A 210 kg load break switch hangs from a pole's crossarm by a steel channel that runs over its lid from front to back. At the back, this part joins the channel's end to the tank. Heights are from the line of the tank's two bolts.

- Tank: two bosses, 22 mm across, with M10 bolts 120 mm apart. Their faces are flush and upright.
- Channel, open downward: 208 mm wide inside, underside of its web 101 mm up, side flanges 23 mm deep inside, inner bend radius 5 mm.
- Load: half the weight, 1.03 kN. A lineman's pull on the operating lever adds a twist of 75 N·m in the plane of the bosses' faces.
- Outdoors on a pole for decades, without repainting.
- 1,000 a year.

The bolts are 120 mm apart and the channel is 208 mm wide, so the plate widens upward from 160 mm at its foot to 208 mm. It then fills the channel's end and can be welded to the web and both flanges. The 5 mm radii on its top corners follow the channel's bends.

The worse-loaded bolt takes 1030 / 2 + 75 / 0.12 = 1140 N. On 6 mm of plate and a 10 mm bolt that is 1140 / 60 = 19 MPa in bearing, far below the yield of S235. The plate lies in the plane of both the weight and the twist, so it needs no folds or ribs.

The 11 mm holes give the M10 bolts room after galvanising. Their centres are 14 mm above the foot, so the plate covers the whole of each 22 mm boss.

It is laser-cut, since it is one flat outline and 1,000 a year would hardly repay a press tool. Hot-dip zinc goes on after welding, so the joints are covered too.

CAD program (FreeCAD, mm):

```python
"""Hanger rear plate, drawn lying flat. y = 0 is its foot, 14 mm below the line of the bolts.

The heights in the constants count from a level 160 mm below the tank's feet.
"""

import FreeCAD as App
import Part
from FreeCAD import Vector

SIDES = (-1, 1)
FEET = 160
HANGER_BOLTS = [(s * 60, FEET + 487) for s in SIDES]
END_PLATE_T, END_PLATE_Z, END_PLATE_W = 6, FEET + 473, 160
CHANNEL_W = 218
CHANNEL_T = 5
CHANNEL_Z = FEET + 593

half, high = CHANNEL_W / 2 - CHANNEL_T, CHANNEL_Z - CHANNEL_T - END_PLATE_Z
points = [(-END_PLATE_W / 2, 0), (END_PLATE_W / 2, 0), (half, high - 14), (half, high), (-half, high), (-half, high - 14)]
outline = Part.makePolygon([Vector(x, y, 0) for x, y in points + points[:1]])
plate = Part.Face(outline).extrude(Vector(0, 0, END_PLATE_T))

# upright edges at the top and bottom corners
corners = [
    e for e in plate.Edges
    if abs(e.CenterOfMass.z - END_PLATE_T / 2) < 1e-4
    and (abs(e.CenterOfMass.y) < 1e-4 or abs(e.CenterOfMass.y - high) < 1e-4)
]
plate = plate.makeFillet(CHANNEL_T, corners)

for x, z in HANGER_BOLTS:
    plate = plate.cut(Part.makeCylinder(5.5, END_PLATE_T + 2, Vector(x, z - END_PLATE_Z, -1)))

result = plate
Part.show(result)
```
